A gripper must sit on the same centre each time it is put back on its robot. This piece does the centring.

- Robot's tool face: a recess 31.5 H7 wide and 6.5 mm deep
- Gripper: a 4 mm aluminium plate with a reamed 16 mm hole, which lies flat on the tool face
- It stays in the plate when the gripper comes off, and must not stick out underneath
- Four screws clamp the plate and a dowel, 10 mm long and 6 mm proud of the plate, sets its angle; until they are tight, the gripper's share of a 100 N side load may rest on this piece
- The gripper is offered up from below by hand, often without a clear view
- 3,000 a year

Two diameters have to share one axis: one in the plate, one in the robot. I turn both from 6061-T6 bar in the same chucking, so their run-out is only the lathe's.

The shank is 16.04 mm thick, 0.04 mm over its hole, and is pressed in. It is 4 mm long and ends flush with the plate. Its 0.5 mm lead-in leaves 3.5 mm of seat. A side load of 100 N may act as far as 4 mm up the head, which is 5.75 mm from the middle of that seat. Even with no help from the head's shoulder, it presses on the seat's edge with 100 / (16 x 3.5) + 6 x 100 x 5.75 / (16 x 3.5²) = 1.8 + 17.6 = 19 MPa. The plate, of 5052-H32, yields at about 190 MPa, so the short seat is enough.

The head measures 31.46 mm and drops into the recess with 0.04 mm of play. It is 5 mm high. That leaves 1.5 mm to the recess's floor, so the plate always seats on the tool face and never on the plug. A 1 mm chamfer helps it find the recess blind, but only if it gets there before the dowel. The 10 mm dowel stands 6 mm proud, and meets the tool face while the head is still 1 mm short of it. A taller head is no cure: in a recess 6.5 mm deep it could lead that dowel by less than 0.5 mm. So I ask the dowel's designer for one 8 mm long. It stands 4 mm proud, and the head goes in 1 mm ahead of it, which is the whole of its chamfer. With the 10 mm dowel, the head can't find the recess blind. A 10 mm bore runs through the middle.

The part in build123d (millimetres):

```python
"""Gripper spigot."""

import math
from build123d import *

PRESS = 0.02
LEAD_IN = 0.5
TOOL_RECESS = 31.5
CARRIER = (326, 146, 4)
SPIGOT_HIGH = 5
SPIGOT_SHANK = 16


def chamfered(corners):
    """The outline through corners (r, z); a third number breaks that corner."""
    points = []
    for k, (r, z, *size) in enumerate(corners):
        for other in (corners[k - 1], corners[(k + 1) % len(corners)]) if size else ():
            share = size[0] / math.dist((r, z), other[:2])
            points.append((r + (other[0] - r) * share, z + (other[1] - z) * share))
        points += [] if size else [(r, z)]
    return points


def gripper_spigot_section():
    """Pressed into the carrier plate; it enters the 31.5 H7 recess of ISO 9409-1."""
    shank, head = SPIGOT_SHANK / 2 + PRESS, TOOL_RECESS / 2 - 0.02
    return [(5, -CARRIER[2]), (shank, -CARRIER[2], LEAD_IN), (shank, 0), (head, 0), (head, SPIGOT_HIGH, 1), (5, SPIGOT_HIGH)]


corners = gripper_spigot_section()
blend = 0

with BuildPart() as body:
    with BuildSketch(Plane.XZ) as section:
        Polygon(*chamfered(corners), align=None)
        if blend:
            fillet([v for v in section.vertices() if v.X > 0.1], blend)
    revolve(axis=Axis.Z)

result = body.part
```
